Each corner of the AGV's frame needs an upright that a door can hang from or latch to. Left corners take hinges, right corners a latch pin; 1,200 pieces a year in all.

Measure from the bulkhead's outer face and from the floor. The door seam is 19 mm out from the bulkhead, and the post must stay inside it. Its side face stands 3 mm beyond the bulkhead's end.

Two hinges per door have M4 screws 7.5 mm out from the bulkhead, at heights of 49, 75, 223 and 249. A 4 mm leaf and a 2 mm shim lie under each 12 mm screw. The latch hooks behind a 6 mm steel pin, 11 mm out at a height of 150, which must project at least 12 mm inwards.

With 100 N on the door's free edge, each hinge pulls 610 N, and prying brings a screw to 950 N.

Hinges and latch pin never share a corner, but their holes don't clash, so one piece with all five holes serves all four corners. That makes one drawing and one batch of 1,200.

It is S235 flat bar, 18 x 6, sawn to 218 mm. The 18 mm width stops 1 mm short of the seam. The length reaches from 38 to 256 and so covers the outermost hinge screws with at least 7 mm to spare.

The thickness comes from the screw: 12 mm less 6 mm of leaf and shim leaves 6 mm, all of it in thread. At 950 N an M4 screw sees about 110 MPa.

The pin's hole is reamed to 5.97 for a press fit. A 20 mm pin then stands 14 mm inwards. The post is welded to the bulkhead first, then tapped and reamed, so that heat doesn't spoil the holes.

The model, in build123d:

```python
"""Door post. One piece for both sides: it takes two hinges on the left, and the latch's pin on the right.

x points away from the bulkhead, and x = 0 is the middle of the post's width, 9 mm out from the bulkhead's outer face.
y is the height above the floor, and z runs through the thickness. SEAM_Y, CATCH_Y and BULK_Y count from the AGV's middle.
"""

from build123d import *

SEAM_Y = 320
HINGE_Z = (62, 236)
HINGE_HOLE_Y = 11.5
HINGE_HOLE_Z = 13
LATCH_AT = (355, 150)
CATCH_Y = 312
CATCH_FIT = 5.97
DOOR_POST_Z = (38, 256)
WEB_Y = 296
BULK_T = 5
BULK_Y = WEB_Y + BULK_T
POST_T = 6
DOOR_POST_W = 18
UP = (Align.CENTER, Align.CENTER, Align.MIN)


def shifted(points, by):
    return [(x + by[0], y + by[1]) for x, y in points]


def holes(points, d, plane=Plane.XY, depth=None):
    with Locations(plane), Locations(*points):
        Hole(d / 2, depth)


HINGE_HOLE_HEIGHTS = [z + way * HINGE_HOLE_Z for z in HINGE_Z for way in (-1, 1)]
BACKING_TAPS = [(0, z) for z in HINGE_HOLE_HEIGHTS]
DOOR_POST_Y = BULK_Y + DOOR_POST_W / 2
DOOR_POST_TAPS = shifted(BACKING_TAPS, (SEAM_Y - HINGE_HOLE_Y - DOOR_POST_Y, 0))
CATCH_HOLE = (CATCH_Y - DOOR_POST_Y, LATCH_AT[1])

with BuildPart() as p:
    with Locations((0, sum(DOOR_POST_Z) / 2)):
        Box(DOOR_POST_W, DOOR_POST_Z[1] - DOOR_POST_Z[0], POST_T, align=UP)
    holes(DOOR_POST_TAPS, 4)
    holes([CATCH_HOLE], CATCH_FIT)

result = p.part
```
